Three of these hold the clutch head of a sewing motor to its casing, and let it turn when slackened.

- The head's rim is 6 mm thick and 184 mm in diameter, with a flat outer face. Just inside it the head steps up at radius 87.5 mm.
- Each clip is drawn down by an M5 screw at radius 98 mm, tightened to 3 N m, about 3000 N. The screw enters a boss on the casing whose face is level with the rim's inner face.
- The boss reaches out to radius 107 mm and is 15 mm wide; at one of the three clips it is a lug 14.4 mm wide.
- When the treadle is stamped on against the belt's pull, the head lifts at the worst clip with about 830 N.
- It must not bend as the screw is tightened, time after time.
- Indoors, with oil and lint.
- 90,000 a year.

A screw beside the rim needs a small bridge: a toe on the rim, a heel on the boss and the screw between. I stamp it from 3 mm S355 strip, 15 mm wide, and bend one end down 6 mm to match the rim's thickness, so that the clip sits level.

The toe reaches in to radius 88.5 mm, 1 mm short of the step. The screw is about midway between toe and heel, so roughly half its 3000 N, some 1500 N, presses the rim. That is well above the 830 N lift.

The weak section is across the screw hole, where 9.5 mm of width is left. Taken as a plain beam it sees about 1470 N × 7.3 mm / 14.25 mm³ = 750 MPa. Soft S355 would bend, so the clip is carbonitrided and tempered, then zinc plated. Its hard skin takes up hydrogen in the plating bath and could crack later under the screw's steady pull, so the clips are baked at about 200 °C for 8 hours, within 4 hours of plating and before they are passivated. The 5.5 mm hole runs on as a slot through the bend and leaves a 3 mm bridge at the heel's foot.

The part in CadQuery (millimetres):

```python
"""Clip. The origin is on the screw's axis, 98 mm from the head's, at the rim's outer face; x runs outward to the heel, z away from the casing."""

import cadquery as cq

CLEAR = {4: 4.5, 5: 5.5, 6: 6.6, 10: 11}
FLANGE_T = 6
CLIP_T, CLIP_W, CLIP_TOE, CLIP_HEEL, CLIP_BEND, CLIP_CORNER, CLIP_WEB = 3, 15, 9.5, 5.5, 2.4, 1.5, 3  # carbonitrided and tempered, for screws drawn to 3 N m

clip = (
    cq.Workplane("XZ")
    .moveTo(-CLIP_TOE, 0)
    .lineTo(CLIP_HEEL - CLIP_BEND, 0)
    .tangentArcPoint((CLIP_HEEL, -CLIP_BEND), relative=False)
    .lineTo(CLIP_HEEL, -FLANGE_T)
    .lineTo(CLIP_HEEL + CLIP_T, -FLANGE_T)
    .lineTo(CLIP_HEEL + CLIP_T, -CLIP_BEND)
    .tangentArcPoint((CLIP_HEEL - CLIP_BEND, CLIP_T), relative=False)
    .lineTo(-CLIP_TOE, CLIP_T)
    .close()
    .extrude(CLIP_W / 2, both=True)
    .edges("(|Z and <X) or (|X and <Z)")
    .fillet(CLIP_CORNER)
)

toe_slot = (
    cq.Workplane("XY")
    .center(CLIP_HEEL, 0)
    .slot2D(2 * CLIP_HEEL + CLEAR[5], CLEAR[5])
    .extrude(CLIP_T)
)

heel_slot = (
    cq.Workplane("YZ")
    .center(0, CLIP_T)
    .slot2D(2 * (CLIP_T - CLIP_WEB + FLANGE_T - CLEAR[5] / 2) + CLEAR[5], CLEAR[5], 90)
    .extrude(2 * CLIP_HEEL)
)

result = clip.cut(toe_slot).cut(heel_slot)
```
